The jaw of a toy dinosaur hangs on two of these, one in each cheek, and each also hides a microphone, 6 mm across and 2.7 mm thick, that must hear the room. Inward from the flat outer face of the cheek, a disc 28 mm across, the skull's 10.1 mm hole is 5.3 mm deep and the jaw's ear, with a 10.4 mm hole, leans inward as it goes down: it lies from about 5.8 to 7.9 mm at the top of its hole and from 6.8 to 9.0 mm at the bottom. The jaw swings 20° and loads one side with up to 7 N, the microphone's wires leave inward, and assembly is from outside. The yearly number is 100,000.

One part can be pivot, microphone holder and trim, because all three lie on the same axis. It is a domed cap on a hollow stem, moulded in ABS.

The stem is 10 mm thick and 8.4 mm long. It is glued in the skull's hole and passes through the jaw's ear with 0.5 mm to spare at the top of the ear's hole; at the bottom it ends 0.6 mm short of the ear's inner face. Its draft leaves it about 9.85 mm thick there, so the jaw turns on it with about 0.55 mm of play. At the bottom 1.3 mm of its length bears, before the chamfer at its end: under 7 N the pressure is 7 / (10 x 1.3) = 0.54 MPa, which ABS bears dry at this slow swing.

The 6.06 mm bore takes the microphone up against the cap, and lets its wires out at the open end. A sound hole of 1.2 mm leads through the middle of the dome.

The head is 23 mm across, inside the cheek's disc, and 3.8 mm high. It hides the joint and stops the stem at its depth.

The part in build123d (millimetres):

```python
"""Cheek cap. Its stem is the jaw's pivot and holds a microphone."""

import math
from build123d import *

GLUE = 0.06  # play of a glued seat


def tan(angle):
    return math.tan(math.radians(angle))


def rod(d, start, end, draft=0.0):
    """Round, d across at its start, narrowing toward its end by the draft."""
    way = Vector(end) - Vector(start)
    plane = Plane(start, z_dir=way)
    return Solid.make_cone(d / 2, d / 2 - way.length * tan(draft), way.length, plane) if draft else Solid.make_cylinder(d / 2, way.length, plane)


def peg(d, at, z0, z1, draft=0.6):
    return rod(d, (*at, z0), (*at, z1), draft)


def cap(d, dome, stem, length, bore):
    """A domed cap on a hollow stem; its underside lies on z = 0."""
    draft = length * tan(0.6)
    with BuildPart() as part:
        with BuildSketch(Plane.XZ):
            with BuildLine():
                Polyline((0, 1 + dome), (0, 0), (bore / 2, 0), (bore / 2 + draft, 0.3 - length), (bore / 2 + 0.25, -length), (stem / 2 - 0.25, -length), (stem / 2 - draft, 0.3 - length), (stem / 2 + 0.02, 0), (d / 2, 0), (d / 2 - 0.03, 1))
                TangentArc((0, 1 + dome), (d / 2 - 0.03, 1), tangent=(1, 0))
            make_face()
        revolve(axis=Axis.Z)
    return part.part


CHEEK_STEM = 10

with BuildPart() as part:
    add(cap(23, 2.8, CHEEK_STEM, 8.4, 6 + GLUE))
    add(peg(1.2, (0, 0), 4, 0), mode=Mode.SUBTRACT)  # sound hole

result = part.part
```
